A spraying drone's frame has a long member on each side, between flat plates. This is the left one. Datum: middle of its section, level with the frame's centre; x outboard, y aft, z down.

- Plates bear at z ±35. Each takes M5 screws at x 0, y ±188 and ±252, and 5 mm pins at y ±220.
- Neighbours leave x -17.5 to 17.5.
- Lower face, x 0: M5 at y -142, -118, -86, 78 and 102; M4 at y -16 and 48.
- Upper face: an M3 screw's tip enters at x 8.5, y -200.
- Inboard face: M3 at y -104, z ±29. Outboard face: M3 at y -284, z ±22.
- Leads run lengthwise inside. They need ways of at least 60 x 40 mm through the inboard side at y -212, and the outboard side at y -212 and 195.
- The arms bend it with up to 275 N m in the upright plane.
- Outdoors, among farm chemicals; 300 a year.

The member must be a stiff beam and a cable duct at once, so it is a hollow box, 35 x 70 mm and 572 mm long. Extruded 6063-T6 gives that section directly; sawing, milling and drilling do the rest, and it is anodised.

The webs are 1.6 mm and the flanges 2 mm. Counting these walls alone, the section modulus is about 6,800 mm³, so 275 N m gives 40 MPa.

Such walls are too thin for good threads. A rib 9 mm wide brings the middle of each flange to 7 mm for the M5 and M4 screws and the pins. The inboard corners are thickened to 4.5 mm for the M3 threads there. The outboard M3 holes are 4.2 mm, for clinch nuts in the plain web.

The three cable windows are 68 x 44 mm with 10 mm corners. They stay between the flanges, which carry most of the bending.

CAD program (CadQuery, mm):

```python
"""Left side beam. The same profile, which lies turned over."""

import cadquery as cq

FRAME_H = 70
BEAM_W, BEAM_OUT, BEAM_FRONT, BEAM_REAR = 35, 175, -292, 280
BEAM_X = BEAM_OUT - BEAM_W / 2
BEAM_WEB, BEAM_FLANGE, BEAM_RIB, BEAM_RIB_W, BEAM_CORNER, BEAM_CORNER_H = 1.6, 2, 7, 9, 4.5, 10  # the ribs take the screws
BEAM_SCREW_Y = (188, 252)
BEAM_PIN_Y = 220
SADDLE_Y = (-16, 48)
WINDOW_L, WINDOW_H, WINDOW_R = 68, 44, 10  # cable ways through the webs
WINDOWS = [(-1, -212), (1, -212), (1, 195)]  # inner or outer web, and y
FRAME_PIN = (5, 10)
GUIDE_Y = -104
GUIDE_SCREW_Z = 29
TRAY_SCREW_Y = -86
BOLT_SCREW_Y = 12
PACK_BOLT_Y, TANK_BOLT_Y = -130, 90
COVER_SIDE_Y = -284
COVER_SIDE_Z = 22
COVER_SCREWS = [(166, -200), (66, -200)]
CLEARANCE = {3: 3.4, 4: 4.5, 5: 5.5, 6: 6.6}
CLINCH_HOLE = {3: 4.2, 4: 5.4, 5: 6.4}
SIDES = (1, -1)


def bar(w, h, r, x=0, z=0):
    """A bar with rounded corners, as long as the beam."""
    return (
        cq.Workplane("XZ", origin=(x, BEAM_REAR, z))
        .rect(w, h)
        .extrude(BEAM_REAR - BEAM_FRONT)
        .edges("|Y")
        .fillet(r)
    )


BEAM_HOLES = [(0, e * y) for y in BEAM_SCREW_Y for e in SIDES]
BEAM_GUIDE_HOLES = [(s * GUIDE_SCREW_Z, GUIDE_Y) for s in SIDES]
BEAM_COVER_HOLES = [(COVER_SIDE_Y, s * COVER_SIDE_Z) for s in SIDES]
BEAM_TIP_HOLE = (COVER_SCREWS[0][0] - BEAM_X, COVER_SCREWS[0][1])
BEAM_PIN_HOLES = [(0, e * BEAM_PIN_Y) for e in SIDES]
TRAY_SCREWS, TANK_BOLT_SCREWS = ([y + s * BOLT_SCREW_Y for s in SIDES] for y in (PACK_BOLT_Y, TANK_BOLT_Y))
BEAM_LOWER_HOLES = {4: SADDLE_Y, 5: [*TRAY_SCREWS, TRAY_SCREW_Y, *TANK_BOLT_SCREWS]}


def make_right_side_beam():
    """The rear arm's leads run forward inside it."""
    cavity = bar(BEAM_W - 2 * BEAM_WEB, FRAME_H - 2 * BEAM_FLANGE, 2)
    for s in SIDES:
        cavity = cavity.cut(bar(BEAM_RIB_W, BEAM_RIB, 1.5, 0, s * (FRAME_H - BEAM_RIB) / 2))
        cavity = cavity.cut(
            bar(BEAM_CORNER, BEAM_CORNER_H, 1, (BEAM_CORNER - BEAM_W) / 2, s * (FRAME_H - BEAM_CORNER_H) / 2)
        )
    beam = bar(BEAM_W, FRAME_H, 1).cut(cavity)

    for web, y in WINDOWS:
        window = (
            cq.Workplane("YZ", origin=(0, y, 0))
            .rect(WINDOW_L, WINDOW_H)
            .extrude(web * BEAM_W)
            .edges("|X")
            .fillet(WINDOW_R)
        )
        beam = beam.cut(window)

    top = cq.Workplane("XY", origin=(0, 0, FRAME_H / 2))
    bottom = cq.Workplane("YX", origin=(0, 0, -FRAME_H / 2))
    inner = cq.Workplane("ZY", origin=(-BEAM_W / 2, 0, 0))
    outer = cq.Workplane("YZ", origin=(BEAM_W / 2, 0, 0))

    # tapped holes have the size of their screws
    beam = beam.copyWorkplane(top).pushPoints(BEAM_HOLES).hole(5)
    beam = beam.copyWorkplane(top).pushPoints(BEAM_PIN_HOLES).hole(FRAME_PIN[0])
    beam = beam.copyWorkplane(inner).pushPoints(BEAM_GUIDE_HOLES).hole(3, BEAM_CORNER)
    beam = beam.copyWorkplane(outer).pushPoints(BEAM_COVER_HOLES).hole(CLINCH_HOLE[3], BEAM_WEB)
    beam = beam.copyWorkplane(top).pushPoints([BEAM_TIP_HOLE]).hole(CLEARANCE[3], BEAM_FLANGE)
    for m, ys in BEAM_LOWER_HOLES.items():
        beam = beam.copyWorkplane(bottom).pushPoints([(y, 0) for y in ys]).hole(m, BEAM_RIB)
    return beam


result = make_right_side_beam().mirror("XY")
```
